- Carries the torque of a robot joint from its gear to the next piece of the arm: 330 N m at peak, and up to 810 N m in a stop, when the brake slips at 608 N m behind a gear of 75% efficiency.
- Datum: the coupling plane toward the next piece; distances run into the joint.
- Next piece: hollow, with a ring of face teeth from 102 to 124 mm across. There are 12 pitches with 30 degree flanks, and one wide tooth sets the position. V-shaped clamps grip both rims from outside and need a neck of 116 mm behind the rim.
- Gear's output ring: face at 11 mm, bore 43 mm, ten M6 threads on an 82 mm circle.
- Motor shaft's front bearing, 37 x 7 mm, begins at 12.5 mm and is carried here.
- A wire tube, 17.54 mm outside, is pressed in on the axis.
- The arm's earth path runs through this coupling.
- 400 a year.

One turned piece keeps teeth, gear, motor bearing and wire tube on one axis. A 42.95 mm spigot centres it in the gear's ring. The bearing sits inside that spigot on a 37 mm seat, and the tube in a 17.5 mm bore below.

The teeth decide the material. At 810 N m they carry 810 / 0.0565 = 14.3 kN. Ten teeth, 11 mm long and engaged by 1.8 mm, see about 72 MPa if they share evenly. 7075-T6 leaves margin for uneven contact. They are milled after turning and left bare, so that they conduct.

Behind the rim a 30 degree flank runs down to the neck, and the clamps pull on it. Ten 6.6 mm holes pass an 8 mm web. Friction must hold the torque: 810 / 0.041 / 10 / 0.15 = 13.2 kN of preload per M6 screw, which asks for screws of class 12.9. The web is recessed by 3 mm behind the coupling plane, which gives the screw heads part of their room.

The part in FreeCAD (millimetres):

```python
"""Large output flange."""

import FreeCAD as App
import Part
from FreeCAD import Vector
from math import cos, radians, sin, tan

# z runs from the output toward the lid, x toward the side port; the two axes cross at the origin.
out = 88  # origin to the output's coupling
flange_r = 62  # coupling: V-flange, its neck, bore and land
neck_r = 58
bore_r = 51
land = 3
gear_z = -77  # underside of the crossed roller bearing
output_screw = (6, 20, 41, 10)  # thread, length, circle radius, count
bearing = ("6805", 25, 37, 7)  # name, bore, outside, width
tube_r = 8.5  # wire tube

bearing_r = bearing[2] / 2
front_z = gear_z + 1.5
spigot_r = bearing_r + 3
tube_seat_r = tube_r + 0.25

TEETH = 12  # pitches; one wide tooth beside one wide gap lets a coupling close in one position only
FLANK = 30
TOOTH_TIP = 0.9
TOOTH_ROOT = 1.1
SLIP = 0.025
CLEAR = {2: 2.4, 3: 3.4, 4: 4.5, 5: 5.5, 6: 6.6, 8: 9, 12: 13}

ORIGIN = Vector(0, 0, 0)
Z = Vector(0, 0, 1)


def polar(r, angle):
    return r * cos(radians(angle)), r * sin(radians(angle))


def circle_of(r, count):
    return [polar(r, 360 * k / count) for k in range(count)]


def turned_by(points, angle):
    c, s = polar(1, angle)
    return [(x * c - y * s, x * s + y * c) for x, y in points]


def spin(profile):
    """Revolves a profile of (radius, z) about z."""
    points = [Vector(r, 0, z) for r, z in profile]
    return Part.Face(Part.makePolygon(points + points[:1])).revolve(ORIGIN, Z, 360)


def holes(d, z0, z1, at):
    return [Part.makeCylinder(d / 2, z1 - z0, Vector(x, y, z0)) for x, y in at]


def flank_z(r):
    return land + (flange_r - r) * tan(radians(FLANK))


def v_flange():
    """The coupling's profile from the tips of its teeth to the neck; the piece lies toward +z."""
    return [(bore_r, -TOOTH_TIP), (flange_r, -TOOTH_TIP), (flange_r, land), (neck_r, flank_z(neck_r))]


def tooth_gap(inset, past=2, halves=1):
    """A gap between two face teeth, so many half pitches wide, that ends on +x; its sides are moved in by inset."""
    r0, r1 = bore_r - past, flange_r + past
    return turned_by([(r0, inset), (r1, inset)], -halves * 180 / TEETH) + [(r1, -inset), (r0, -inset)]


def plain_gaps():
    """Where the gaps of half a pitch end. The wide gap ends on +x, and the wide tooth begins there."""
    return [360 * k / TEETH for k in range(2, TEETH - 1)]


def face_teeth():
    gaps = []
    for halves, past, angles in ((1, 2, plain_gaps()), (3, 8, [0])):
        sections = []
        for z in (-TOOTH_ROOT, TOOTH_ROOT):
            points = [Vector(x, y, z) for x, y in tooth_gap(z * tan(radians(FLANK)), past, halves)]
            sections.append(Part.makePolygon(points + points[:1]))
        gap = Part.makeLoft(sections, True, True)
        gaps += [gap.rotated(ORIGIN, Z, a) for a in angles]
    return gaps


def output_flange_profile():
    face, floor = gear_z + out, front_z + out
    end, spigot = floor + bearing[3], spigot_r - SLIP
    return v_flange() + [(neck_r, face), (spigot, face), (spigot, end - 0.5), (spigot - 0.5, end), (bearing_r + 0.5, end), (bearing_r, end - 0.5),
                         (bearing_r, floor), (bearing_r - 1.5, floor), (bearing_r - 1.5, floor - 0.7), (tube_seat_r, floor - 0.7),
                         (tube_seat_r, 3.5), (tube_seat_r + 0.3, 3), (bore_r, 3)]


part = spin(output_flange_profile())
part = part.cut(face_teeth())
part = part.cut(holes(CLEAR[output_screw[0]], 0, gear_z + out, circle_of(*output_screw[2:])))

result = part
Part.show(result)
```
